We need the flux-carrying section for four of the twelve teeth in a servo motor's stator. Each of these teeth is 26 mm long here. Put the origin on the motor axis and x along the tooth.

The rotor needs a 30 mm bore. Neighbouring teeth meet this one on lines at ±15°; each has a round groove of radius 0.7 centred on that line, 27.8 from the axis. The tooth is 4.5 wide, and its coil is wound in place on it, over insulation, between x = 16.4 and 25. An M3 screw passes at (29.77, −0.44).

The back follows the motor's outline: one flat 29.25 from the axis, facing −30°, and one 29.97 from it, facing +24°, with R2.75 between them.

The tooth carries up to 0.16 mWb over the motor's 30 mm stack, at up to 333 Hz. Finished teeth are welded together along the back of each joint. The motor is built 50,000 times a year.

A field that alternates at 333 Hz would drive eddy currents through solid steel, so I build the tooth from 52 sheets of 0.5 mm electrical steel. That makes 10.4 million sheets a year, which only a progressive die can supply.

The die also joins them. Two half-sheared pegs, 1.2 mm across and 0.25 high, enter pits in the next sheet.

At 4.5 mm wide the tooth runs at 0.16 mWb / (4.5 × 30 mm) = 1.2 T, which leaves room for peak current. The shoe widens to 6.2 mm to gather flux, and leaves slot mouths of about 1.6 mm.

Round tongues of radius 0.7 on both sides fill the neighbours' grooves. The screw hole is 3.4 mm, with about 1.3 mm of steel outside it. Corners are rounded to R0.25; at the back, two such corners side by side form the groove for the weld.

The model, in OpenSCAD:

```openscad
// Corner lamination.

$fn = 96;

BODY_W = 59;
BODY_H = 59.6;
CROWN_R = 32;
SHOULDER_ANGLE = 36;
CREASE_R = 3;
FLANGE = 60;
TIE_X = 26;
TIE_Y = 14.5;
CLEARANCE = 3.4;
TEETH = 12;
SHEET_T = 0.5;
SHEET_R = 0.25;
BORE_R = 15;
TOOTH_W = 4.5;
YOKE_AT = 25;
SHOE_W = 6.2;
SHOE_TIP = 15.7;
SHOE_ROOT = 16.4;
TONGUE_AT = 27.8;
TONGUE_R = 0.7;
INTERLOCK_D = 1.2;
INTERLOCK_H = 0.25;
INTERLOCK_X = [17.5, 21.5];
STATOR_INSET = 0.1;
RESIN_T = 0.15;
TOOTH_ANGLE = 360 / TEETH;
eps = 0.01;

function polar(r, angle) = r * [cos(angle), sin(angle)];

function arc(centre, r, from, to, steps = 48) =
    [for (i = [0:steps]) centre + polar(r, from + (to - from) * i / steps)];

module body_section(grow = 0) {
    half = BODY_W / 2 + grow;
    crown_r = CROWN_R + grow;
    crease_r = CREASE_R + grow;
    crown_y = BODY_H / 2 - CROWN_R;
    apex = crown_y + crown_r / cos(SHOULDER_ANGLE);
    crease = apex - half * tan(SHOULDER_ANGLE);
    turn = 90 - SHOULDER_ANGLE;
    x = half - crease_r;
    y = crease - crease_r * tan(turn / 2);
    top = concat(
        arc([x, y], crease_r, 0, turn),
        arc([0, crown_y], crown_r, turn, 180 - turn),
        arc([-x, y], crease_r, 180 - turn, 180)
    );
    polygon(concat(top, [for (p = top) -p]));
}

// The core's outline as tooth k sees it.
module core_back(k) {
    rotate(-k * TOOTH_ANGLE)
        body_section(-STATOR_INSET - RESIN_T);
}

// Rounds every corner of an outline, outer and inner.
module rounded(r) {
    offset(r = -r) offset(delta = r)
        offset(r = r) offset(delta = -r)
            children();
}

// One tooth along x with its share of the core's outline and a tongue at both sides.
module tooth_outline(k) {
    half = TOOTH_ANGLE / 2;
    edge = [
        [BORE_R - 1, SHOE_W / 2],
        [SHOE_TIP, SHOE_W / 2],
        [SHOE_ROOT, TOOTH_W / 2],
        [YOKE_AT, TOOTH_W / 2],
        [YOKE_AT, YOKE_AT * tan(half)],
        polar(FLANGE, half)
    ];
    // At the back, the rounded corners of two neighbours form the weld's groove
    rounded(SHEET_R) {
        difference() {
            intersection() {
                polygon(concat(
                    [for (p = edge) [p.x, -p.y]],
                    [for (i = [len(edge) - 1:-1:0]) edge[i]]
                ));
                core_back(k);
            }
            circle(BORE_R, $fn = 360);
        }
        for (side = [-1, 1])
            translate(polar(TONGUE_AT, side * half))
                circle(TONGUE_R);
    }
}

// The sheet of a corner tooth. A tie screw passes each corner.
module band_outline() {
    k = 1;
    difference() {
        tooth_outline(k);
        rotate(-k * TOOTH_ANGLE)
            translate([TIE_X, TIE_Y])
                circle(d = CLEARANCE);
    }
}

difference() {
    union() {
        linear_extrude(SHEET_T)
            band_outline();
        for (x = INTERLOCK_X)
            translate([x, 0, SHEET_T - eps])
                cylinder(d = INTERLOCK_D, h = INTERLOCK_H + eps);
    }
    for (x = INTERLOCK_X)
        translate([x, 0, -eps])
            cylinder(d = INTERLOCK_D, h = INTERLOCK_H + eps);
}
```
